A shallow drawer slides under a desk's solid timber top. Along each side of the opening, a piece must stop the drawer from tipping when it is open, and also hold the top down.

Datum: the desk's front face, the opening's side wall and the top's underside.

- Room runs from 20 mm, behind the drawer's front, to the back board at 898 mm.
- The wall has a groove 6.2 mm high and 6 mm deep, centred 10 mm down.
- The drawer's sides are 10 mm thick, 0.75 mm from the wall, with their tops 22 mm down. Its back is 28 mm down.
- The top has pilot holes, 16 mm deep, for 4 mm screws at 80, 460 and 840 mm, each 40 mm from the wall.
- The top may grow backwards from the 80 mm row: about 4 mm at the second row and 8 mm at the third.
- The drawer pushes up with about 95 N.
- 480 a year.

I make this a pine strip 875 mm long and 20 mm thick, which leaves the drawer's sides 2 mm of play. A tongue 6 mm thick and 5.5 mm long is glued in the wall. The drawer pushes the strip up against the top, but the top is held down only by strips like this, so the tongue must take the push into the wall. If only 100 mm of its length worked, 95 N would shear it at 95 / (100 × 6) = 0.16 N/mm², and pine bears about 1 N/mm² even across the grain. The top's weight on the strip keeps it from twisting.

The width is 52 mm: 40 mm to the screws and 12 mm beyond, enough to seat a 12 mm washer head. The heads hang 2.5 mm below the strip, inside the track of the drawer's sides and 5.5 mm above its back.

The front hole is a plain 4.5 mm, which fixes the top there. The other two are slots 6.5 mm wide and 22.5 mm long, running front to back. A 4 mm screw in the middle of one can travel 9.25 mm each way, which covers the 8 mm at the third row in a full damp season. Slots 18.5 mm long would do for the second row, but their 7.25 mm each way would be about 1 mm short at the third.

The strip is sawn, tongued and slotted, and waxed where the drawer rubs.

CAD program (CadQuery, mm):

```python
"""Kicker.

X runs backwards from the strip's middle, 460 mm behind the desk's front face.
Y runs out from the opening's side wall, and Z through the thickness; either face may go up.
"""

import cadquery as cq

DEPTH = 920
STOCK = 22  # thickness of the planed frame timber; all pine is dried to 9 % moisture
PLY = 6  # thickness of the tongue
FLOAT = 0.5
SHALLOW_D = 6  # depth of the wall's groove
SHORT_TONGUE_L = SHALLOW_D - FLOAT
KICKER_W, KICKER_T, KICKER_SCREW_IN, KICKER_SLOT_W = 52, 20, 40, 6.5
TOP_SCREW_PITCH, TOP_MOVEMENT = 380, 16  # fixed at the front row, in slots behind
LONG_CLEAR = 4.5
KICKER_L = DEPTH - 2 * (STOCK + FLOAT)  # from just behind the drawer front to the back board
LOW = (True, False, False)


def kicker(width):
    # holds a top drawer level
    tongue = cq.Workplane("XY", origin=(0, -SHORT_TONGUE_L, (KICKER_T - PLY) / 2)).box(
        KICKER_L, SHORT_TONGUE_L, PLY, centered=LOW
    )
    return cq.Workplane("XY").box(KICKER_L, width, KICKER_T, centered=LOW).union(tongue)


# also holds the top down
strip = (
    kicker(KICKER_W)
    .pushPoints([(-TOP_SCREW_PITCH, KICKER_SCREW_IN)])
    .circle(LONG_CLEAR / 2)
    .pushPoints([(0, KICKER_SCREW_IN), (TOP_SCREW_PITCH, KICKER_SCREW_IN)])
    .slot2D(TOP_MOVEMENT + KICKER_SLOT_W, KICKER_SLOT_W)
    .cutBlind(KICKER_T)
)

result = strip
```
